When a short circuit strikes, a 21-turn coil must pull in a moving armature that drives a plastic striker down onto the breaker's latch. Above the upper face of the fixed core, taken as zero, the armature rests at 4 mm and closes down to 0; a housing stop lies at 13.5, the magnet frame's upper arm surrounds the axis from 9.0 to 10.2, and a plastic guide has a bore of 5.72 mm at zero that widens to 5.95 at 13.2. A return spring, 3.2 mm outside, pushes on the lower face with 0.22 N at rest and 0.42 N when closed, the striker's 2 mm shaft has to be held in that face on the axis, and production is 600,000 a year.

The armature has to carry flux from the frame's arm to the core through the whole 4 mm stroke, and slide freely. It is a cold-headed slug of soft C10C steel with 3 µm of zinc.

At 5.5 mm diameter it has 0.11 mm a side in the narrowest part of the bore it reaches. Both rims are rounded to 0.3 mm so that they don't dig into the plastic.

The length is 9.5 mm. At rest it fills the space from the 4 mm gap up to the stop. Fully closed, its top is still 0.5 mm inside the frame's arm; a slug under 9 mm would have left the arm by then.

The striker's socket is 1.94 mm wide and 5 mm deep, sunk in the same blow that squares the slug. The 2 mm shaft is pressed in with 0.06 mm of interference and needs no glue. Round the socket the lower face stays flat, for spring and core.

The part in CadQuery (millimetres):

```python
"""Plunger, the moving armature. z runs up from its lower face, which at rest is 4 mm above the core."""

import cadquery as cq

CORE_D = 5.5
PLUNGER_L, SOCKET_D, SOCKET_L = 9.5, 1.94, 5

plunger = (
    cq.Workplane("XY")
    .circle(CORE_D / 2)
    .extrude(PLUNGER_L)
    .edges("%CIRCLE")
    .fillet(0.3)
)
socket = cq.Workplane("XY").circle(SOCKET_D / 2).extrude(SOCKET_L)

result = plunger.cut(socket)
```
